Please design the deck that locates a small steering servo's drive. Millimetres from its base's centre, z up.

- Surrounding cup: 31 x 13 inside. Four 1.6 screws at (±14.9, ±5.9) clamp the deck between z 11.7 and the seam, z 14.2.
- Motor, from below: Ø12, x 6.7, face z 12.1, boss Ø3.5, pinion to z 14.6; M1.6 screws 4.2 out at ±75 degrees.
- Bearing, from below: 8 x 3, x -9, top z 12.1; sensor under it at z 8.5, screwed at (-4.1, 3.4).
- Gear pins: Ø1.49 at x -0.5 from z 10.7; Ø0.99 at x 7 from z 15.7.
- Ø12.6 wheels: one drops over the first pin to z 13.15; the other, at z 14.9, covers the second with a Ø6.2 cavity, its pinion starting at z 17.6.
- Stop: a Ø2 pin head above z 13.25, 3.6 from the x -9 axis, halts 95 degrees either side of -x with 206 N.
- Output's hub, on the same axis: Ø10.3, underside z 14.95; the deck catches it 0.15 lower when an arm is pushed onto the output's spline.
- Circuit board: top at z 2.5, pushed upwards.
- Lead, through a slot in the cup's -x end wall, 5.2 wide at its foot and 5.4 at the seam: the deck fills the slot from above and squeezes the strain relief's sleeve down to z 4.28. Just inside the wall the strain relief has a flange, 0.8 thick and up to z 4.85.

Dry, greased; 5,000 a year.

Every seat has to hold its place relative to the others, so they all belong in one moulding. PBT with 30% glass is stiff enough for a 1.2 mm deck.

The second pin stands almost over the motor's shaft. A tower, 5.6 mm across and reaching z 17.5, bridges the pinion and gives the pin 1.7 mm of seat under its lead-in. A flat on its side clears the dropping wheel by 0.2 mm, and the window round the pinion opens there for the mesh.

The motor's face bears at z 12.1, leaving 0.8 mm of deck under its screw heads. The bearing's seat is moulded 0.04 mm tight, and its mouth also centres the sensor.

Two ribs stop the pin. Each has a hollow of 1 mm radius, so the 206 N lands on a surface instead of a line. Saddles beside the motor run down, and the far one ends in two legs on the board. A 0.8 mm rim rises 1 mm past the seam to locate the upper case. It is cut away beside the first wheel and lowered under the second.

The part in build123d (millimetres):

```python
"""Middle case. Gear deck, sunk in the bottom cover and clamped by its four corners; the motor, lower bearing and sensor hang from it. Origin as the product's."""

import math
from typing import NamedTuple
from build123d import *

CASE_L, CASE_W, CASE_H = 33, 15, 26
WALL = 1
DRAFT = 0.6
MAIN_SEAM = 14.2
EDGE_R = 0.25
LIP_PLAY, LEAD_IN = 0.03, 3  # each side of the deck and its lip, and the lip's taper
LIP_T, LIP_H, LIP_GAP = 0.8, 1, 6.4  # rim of the deck, cut away beside gear 1 and lowered under gear 2
RIB_T = 0.8
MOUTH = 0.3
SCREW_PILOT = 1.3
SCREW_CLEAR = 1.7
SCREW_GRID = (29.8, 11.8)
POT_SCREW_L = 4
CORNER_BOSS_R = 1.55
TIP_ROOM = 0.6


class Gear(NamedTuple):
    """Involute spur teeth. thinning: taken off each tooth for backlash and coat; topping: taken off the tips."""

    module: float
    teeth: int
    pressure_angle: float
    shift: float
    thinning: float
    topping: float = 0

    @property
    def pitch_r(self):
        return self.module * self.teeth / 2

    @property
    def base_r(self):
        return self.pitch_r * math.cos(math.radians(self.pressure_angle))

    @property
    def running_r(self):
        return self.pitch_r + self.module * self.shift

    @property
    def tip_r(self):
        return self.running_r + self.module - self.topping

    @property
    def root_r(self):
        return self.running_r - 1.25 * self.module

    def half_tooth(self, r):
        """Half the angle that a tooth spans at radius r."""
        alpha, at_r = math.radians(self.pressure_angle), math.acos(min(self.base_r / r, 1))
        thickness = self.module * (math.pi / 2 + 2 * self.shift * math.tan(alpha)) - self.thinning
        return math.degrees(thickness / (2 * self.pitch_r) + math.tan(alpha) - alpha - math.tan(at_r) + at_r)


MOTOR_PINION, WHEEL_1 = Gear(0.3, 7, 20, 0.5, 0.01, 0.04), Gear(0.3, 40, 20, 0, 0.04)
PINION_2, WHEEL_3 = Gear(0.3, 10, 25, 0.35, 0.045, 0.05), Gear(0.3, 40, 25, -0.35, 0.03)
PINION_3, WHEEL_4 = Gear(0.5, 10, 25, 0.3, 0.045, 0.05), Gear(0.5, 24, 25, -0.3, 0.03)
OUTPUT_X = -9
CENTRE_X = OUTPUT_X + WHEEL_4.running_r + PINION_3.running_r
SECOND_X = CENTRE_X + WHEEL_3.running_r + PINION_2.running_r
MOTOR_X = CENTRE_X + WHEEL_1.running_r + MOTOR_PINION.running_r
TRAVEL, OVERRUN = 90, 5  # the controller's limit each way; braking from full speed takes 2 degrees, and the stops lie beyond
LOWER_BEARING = (3, 8, 3)
SEAT_PRESS = 0.04
DECK_HOLE_D = 4.8
DECK_UNDER, DECK_TOP = 11.7, 12.9
SEAT_Z = 12.1  # the motor's face and the lower bearing bear here
LOWER_BEARING_Z = SEAT_Z - LOWER_BEARING[2]
THRUST_D, THRUST_H = 3.2, 0.2
TOWER_R, TOWER_FLAT, TOWER_WINDOW, TOWER_TOP = 2.8, 0.7, 14.85, 17.5
END_PLAY, END_FLOAT, OUTPUT_FLOAT, PASSING = 0.05, 0.2, 0.15, 0.2
WHEEL_1_T = 1.3
GEAR_1_Z = DECK_TOP + THRUST_H + END_PLAY
WHEEL_2_Z = GEAR_1_Z + WHEEL_1_T + END_FLOAT + PASSING + END_PLAY
BREAK = 0.1  # chamfer on small turned edges
CENTRE_BORE, SECOND_BORE, PIN_PLAY = 1.5, 1, 0.01
CENTRE_PIN_D, SECOND_PIN_D = CENTRE_BORE - PIN_PLAY, SECOND_BORE - PIN_PLAY
PIN_PRESS = 0.01
CENTRE_PIN_L, SECOND_PIN_L, PIN_TOP = 14, 9, 24.7
HUB_Z = WHEEL_2_Z - END_FLOAT / 2 + OUTPUT_FLOAT
STOP_PIN_R = 3.6
STOP_HEAD_D = 2
STOP_RIB_T, STOP_HOLLOW = 3.5, 0.6
STOP_RIB_TOP = HUB_Z - OUTPUT_FLOAT  # the output's hub lands on these greased faces when an arm is pushed onto the spline
MOTOR_D = 12
MOTOR_BOSS_D = 3.5
MOTOR_HOLE_R, MOTOR_HOLE_ANGLE = 4.2, 75
MOTOR_PLAY, SADDLE_H, SADDLE_ANGLE, SADDLE_WINDOW = 0.05, 7, 42, 6.4
POT_PILOT_H = 0.6
POT_Z = LOWER_BEARING_Z - POT_PILOT_H
POT_LUG_R, POT_LUG_ANGLE, POT_LUG_D, POT_LUG_T = 6, 35, 3.2, 0.8
BOARD_Z, BOARD_T = 1.7, 0.8
BOARD_TOP = BOARD_Z + BOARD_T
LEAD_D = 1.3
LEAD_Z = BOARD_TOP + LEAD_D / 2
SLEEVE_W = 5.2
NOTCH_H = 2.25  # the deck's tongue squeezes the sleeve onto the wires
FLANGE_H = 3.4
INNER_FLANGE_T = 0.8
TONGUE_T, TONGUE_RIB_X, TONGUE_RIB_Y = 1.2, -13.1, (2.4, 3.6)  # it fills the slot above the strain relief
SLOPE = math.tan(math.radians(DRAFT))
LEAD_WALL_X = -CASE_L / 2 + SLOPE * (MAIN_SEAM - LEAD_Z)
SLOT_W = SLEEVE_W + 2 * SLOPE * (MAIN_SEAM - LEAD_Z)  # at the seam
UP = (Align.CENTER, Align.CENTER, Align.MIN)
DOWN = (Align.CENTER, Align.CENTER, Align.MAX)


def polar(r, angle):
    return r * math.cos(math.radians(angle)), r * math.sin(math.radians(angle))


def level(z):
    return Plane.XY.offset(z)


MOTOR_SCREWS_AT = [polar(MOTOR_HOLE_R, side * MOTOR_HOLE_ANGLE) for side in (-1, 1)]
POT_LUG_AT = polar(POT_LUG_R, POT_LUG_ANGLE)
POT_SCREW_AT = (OUTPUT_X + POT_LUG_AT[0], POT_LUG_AT[1])


def room_outline(inset, boss_r=CORNER_BOSS_R):
    """The inside of the case, between its four screw bosses."""
    with BuildSketch() as outline:
        Rectangle(CASE_L - 2 * inset, CASE_W - 2 * inset)
        with GridLocations(SCREW_GRID[0] + 2 * boss_r, SCREW_GRID[1] + 2 * boss_r, 2, 2):
            RectangleRounded(4 * boss_r, 4 * boss_r, boss_r, mode=Mode.SUBTRACT)
        fillet([v for v in outline.vertices() if abs(v.X) > CASE_L / 2 - inset - 0.01 or abs(v.Y) > CASE_W / 2 - inset - 0.01], EDGE_R)
    return outline.sketch


def drafted_room(z0, z1, closer=0, boss_r=CORNER_BOSS_R, draft=DRAFT):
    """That outline as a solid that narrows from z0 to z1; closer keeps it off walls and bosses alike."""
    lean = abs(z1 - z0) * math.tan(math.radians(draft))
    with BuildPart() as room:
        for z, off in ((z0, closer), (z1, closer + lean)):
            with BuildSketch(level(z)):
                add(room_outline(WALL + off, boss_r + off))
        loft(ruled=True)
        fillet(room.faces().sort_by_distance((0, 0, z1))[0].edges(), 2 * BREAK)
    return room.part


def turned(profile):
    """Half section (radius, height) of a round piece, ready to revolve; a third number rounds that corner."""
    with BuildSketch(Plane.XZ) as section:
        Polygon(*(corner[:2] for corner in profile), align=None)
        for r, z, radius in (corner for corner in profile if len(corner) == 3):
            fillet(section.vertices().sort_by_distance((r, z, 0))[0], radius)
    return section.sketch


def rim_inside(part=1):
    """The deck's face within that share of its rim, and the gap in the rim beside gear 1."""
    rim = LIP_PLAY + part * LIP_T
    with BuildSketch() as outline:
        add(room_outline(WALL + rim, CORNER_BOSS_R + rim))
        with Locations((CENTRE_X, 0)):
            Rectangle(LIP_GAP, CASE_W)
    return outline.sketch


def motor_window():
    """Half section of the hole that centres the motor and runs on up into the tower, round its pinion."""
    r = (MOTOR_BOSS_D + MOTOR_PLAY) / 2
    return [(r, SEAT_Z), (r, DECK_TOP), (r - MOTOR_PLAY, TOWER_WINDOW), (0, TOWER_WINDOW)]


pocket_r, saddle_end = MOTOR_D / 2 + MOTOR_PLAY, SEAT_Z - SADDLE_H
seat_r, centre_seat = (LOWER_BEARING[1] - SEAT_PRESS) / 2, PIN_TOP - CENTRE_PIN_L
with BuildPart() as tongue:
    outside, inside, side = -CASE_L / 2, -CASE_L / 2 + WALL + LIP_PLAY, SLOT_W / 2 - LIP_PLAY
    rib_in, rib_out = TONGUE_RIB_Y
    half = [(outside, side), (inside, side), (inside, rib_out), (TONGUE_RIB_X, rib_out), (TONGUE_RIB_X, rib_in), (outside + TONGUE_T + RIB_T, rib_in), (outside + TONGUE_T, rib_in - RIB_T)]
    with BuildSketch(level(MAIN_SEAM)):
        Polygon(*[(x, -y) for x, y in half], *half[::-1], align=None)
    extrude(amount=BOARD_TOP - MAIN_SEAM, taper=DRAFT)
    # Its end bears on the strain relief's sleeve, and its two ribs pass the inner flange to bear on the board
    with Locations((LEAD_WALL_X + WALL, 0, LEAD_Z + NOTCH_H / 2)):
        Box(2 * WALL, CASE_W, CASE_H, align=(Align.MAX, Align.CENTER, Align.MAX), mode=Mode.SUBTRACT)
    with Locations((LEAD_WALL_X + WALL, 0, LEAD_Z + FLANGE_H / 2 + PASSING)):
        Box(INNER_FLANGE_T + 2 * END_PLAY, CASE_W, CASE_H, align=(Align.MIN, Align.CENTER, Align.MAX), mode=Mode.SUBTRACT)
with BuildPart() as saddles:
    reach, side = polar(MOTOR_D, SADDLE_ANGLE)
    for way, end in ((-1, saddle_end), (1, BOARD_TOP)):
        with BuildSketch(level(DECK_UNDER)):
            Circle(pocket_r + WALL + BREAK)
            Polygon((0, 0), (way * reach, -way * side), (way * reach, way * side), align=None, mode=Mode.INTERSECT)
            Circle(pocket_r, mode=Mode.SUBTRACT)
        extrude(amount=end - DECK_UNDER, taper=DRAFT)
    # The far saddle ends in two legs on the board
    with Locations((0, 0, saddle_end)):
        Box(2 * MOTOR_D, SADDLE_WINDOW, SADDLE_H, align=DOWN, mode=Mode.SUBTRACT)
with BuildPart() as case:
    add(drafted_room(MAIN_SEAM, DECK_UNDER, closer=LIP_PLAY, boss_r=SCREW_CLEAR / 2))
    add(tongue.part)
    # The lip enters the top case
    add(drafted_room(MAIN_SEAM, MAIN_SEAM + LIP_H, closer=LIP_PLAY, draft=LEAD_IN))
    with BuildSketch(level(DECK_TOP)):
        add(rim_inside())
    extrude(amount=CASE_H, mode=Mode.SUBTRACT)
    with Locations(((CENTRE_X + SECOND_X) / 2, 0, WHEEL_2_Z - END_FLOAT / 2 - PASSING)):
        Box(SECOND_X - CENTRE_X + LIP_GAP, CASE_W, CASE_H, align=UP, mode=Mode.SUBTRACT)
    # Stop ribs, whose tops take the output's thrust, and the thrust face under gear 1
    stop_x, stop_y = polar(STOP_PIN_R, 180 - TRAVEL - OVERRUN)
    rib_w = CASE_W / 2 - WALL - LIP_T / 2 - DECK_HOLE_D / 2
    with BuildSketch(level(DECK_TOP)):
        with Locations((OUTPUT_X + stop_x + STOP_HEAD_D / 2 - STOP_HOLLOW, 0)), GridLocations(0, DECK_HOLE_D + rib_w, 1, 2):
            Rectangle(STOP_RIB_T, rib_w, align=(Align.MIN, Align.CENTER))
        with Locations((OUTPUT_X + stop_x, 0)), GridLocations(0, 2 * stop_y, 1, 2):
            Circle(STOP_HEAD_D / 2, mode=Mode.SUBTRACT)
        with Locations((CENTRE_X, 0)):
            Circle(WHEEL_1.tip_r + PASSING, mode=Mode.SUBTRACT)
    extrude(amount=STOP_RIB_TOP - DECK_TOP)
    with Locations((CENTRE_X, 0, DECK_TOP)):
        Cylinder(THRUST_D / 2, THRUST_H, align=UP)
    # Tower that carries the second pin over the motor pinion; its flat lets gear 1 drop straight past
    with BuildSketch(level(DECK_TOP)):
        with Locations((SECOND_X, 0)):
            Circle(TOWER_R)
        with Locations((MOTOR_X - TOWER_FLAT, 0)):
            Rectangle(TOWER_R, 2 * TOWER_R, align=(Align.MAX, Align.CENTER), mode=Mode.SUBTRACT)
    extrude(amount=TOWER_TOP - DECK_TOP, taper=DRAFT)
    # Underneath: the motor's saddles, a boss round the centre pin, the lower bearing's block and the sensor's screw boss
    with Locations((MOTOR_X, 0)):
        add(saddles.part)
    with BuildSketch(level(DECK_UNDER)):
        with Locations((CENTRE_X, 0)):
            Circle(THRUST_D / 2)
        with Locations((MOTOR_X, 0)):
            Circle(pocket_r + BREAK, mode=Mode.SUBTRACT)
    extrude(amount=centre_seat - RIB_T - DECK_UNDER)
    for at, r in (((OUTPUT_X, 0), LOWER_BEARING[1] / 2 + WALL), (POT_SCREW_AT, POT_LUG_D / 2)):
        with Locations((*at, POT_Z)):
            Cone(r, r + SLOPE * (DECK_UNDER - POT_Z), DECK_UNDER - POT_Z, align=UP)
    # Motor seat and window
    with BuildPart(mode=Mode.PRIVATE) as motor_room:
        revolve(turned([(0, DECK_UNDER), (pocket_r, DECK_UNDER), (pocket_r - SEAT_Z + DECK_UNDER, SEAT_Z), *motor_window()]), Axis.Z)
    with Locations((MOTOR_X, 0)):
        add(motor_room.part, mode=Mode.SUBTRACT)
        with Locations(level(DECK_UNDER)), Locations(*MOTOR_SCREWS_AT):
            Cylinder(SCREW_CLEAR / 2, DECK_TOP - DECK_UNDER, align=UP, mode=Mode.SUBTRACT)
    # Seat of the lower bearing, whose mouth also centres the sensor, and the sensor's screw hole
    with Locations((OUTPUT_X, 0, POT_Z)):
        Cylinder(seat_r, SEAT_Z - POT_Z, align=UP, mode=Mode.SUBTRACT)
        Cone(seat_r + MOUTH, seat_r, MOUTH, align=UP, mode=Mode.SUBTRACT)
        Cylinder(DECK_HOLE_D / 2, DECK_TOP - POT_Z, align=UP, mode=Mode.SUBTRACT)
    with Locations((*POT_SCREW_AT, POT_Z)):
        Cylinder(SCREW_PILOT / 2, POT_SCREW_L - POT_LUG_T + TIP_ROOM, align=UP, mode=Mode.SUBTRACT)
    # Seats of the two pins
    for x, d, length, mouth in ((CENTRE_X, CENTRE_PIN_D, CENTRE_PIN_L, DECK_TOP + THRUST_H), (SECOND_X, SECOND_PIN_D, SECOND_PIN_L, TOWER_TOP)):
        with Locations((x, 0, PIN_TOP - length)):
            Cylinder((d - PIN_PRESS) / 2, length, align=UP, mode=Mode.SUBTRACT)
        with Locations((x, 0, mouth)):
            Cone(d / 2 - BREAK, d / 2 + BREAK, 2 * BREAK, align=DOWN, mode=Mode.SUBTRACT)

result = case.part
```
